This beam keeps the striking edge of a wall plastering robot straight. It carries two folded stainless sheets, each 1,460 mm long, one on its top and one underneath. Each is held by M6 screws at the middle and at 260, 520 and 665 mm either side, and each has to be shifted a little to set its edge true. Two arms hold the beam from behind with M8 screws 82 and 104 mm either side of the middle. The wall pushes back with 200 N, normally spread along the edge, though a lump can put it all on one end. Wet mortar covers the beam daily, and its weight hangs on the lifting rope. Annual requirement: 200 pieces.

The beam needs fixings on three faces, eighteen in all, and must be light. A standard 40 × 40 mm slotted profile in 6063-T6 offers a slot on every face, so sawing it to 1,460 mm is the only shaping. A plain tube would need every one of those threads made. The section is on the market, so there is no die to pay for. Wet mortar is alkaline and attacks aluminium, so it must be rinsed off every day.

Stiffness decides the size. Beyond the outer screws 626 mm overhang, and the 208 mm between them bends too, since the arms are thin plates that hardly hold its slope. The sheets' own stiffness is left out. With 200 N spread along the edge the tip bends 0.7 mm relative to those screws, from a second moment of area of about 95,000 mm⁴. With all of it on one end the tip gives 3.3 mm at 26 MPa and springs back; that spot needs a second pass.

The slots are 8.2 mm wide, for standard M6 and M8 slot nuts. The beam weighs about 2.7 kg.

The model, in CadQuery:

```python
"""Blade beam."""

import cadquery as cq

CORE = {3: 2.5, 4: 3.3, 5: 4.2, 6: 5, 8: 6.8, 10: 8.5, 12: 10.2, 16: 14}
BLADE_L = 1460
PROFILE = 40
PROFILE_SLOT = 8.2
PROFILE_LIP = 4.3

half, lip, mouth = PROFILE / 2, PROFILE / 2 - PROFILE_LIP, PROFILE_SLOT / 2
side = [(half + 1, mouth), (lip, mouth), (lip, 6.5), (half - 2, 6.5), (half - 2, 10.2), (13.8, 10.2), (7.8, 4.5)]

slot = (
    cq.Workplane("XY")
    .polyline([(x, -y) for x, y in side] + side[::-1])
    .close()
    .extrude(BLADE_L / 2, both=True)
    .edges("|Z")
    .fillet(0.4)
)

corners = (
    cq.Workplane("XY")
    .rarray(30.2, 30.2, 2, 2)
    .rect(6.2, 6.2)
    .extrude(BLADE_L / 2, both=True)
    .edges("|Z")
    .fillet(1.5)
)

beam = (
    cq.Workplane("XY")
    .box(PROFILE, PROFILE, BLADE_L)
    .edges("|Z")
    .fillet(3.5)
    .faces(">Z")
    .workplane()
    .hole(CORE[8])
    .cut(corners)
)
for angle in (0, 90, 180, 270):
    beam = beam.cut(slot.rotate((0, 0, 0), (0, 0, 1), angle))

result = beam
```
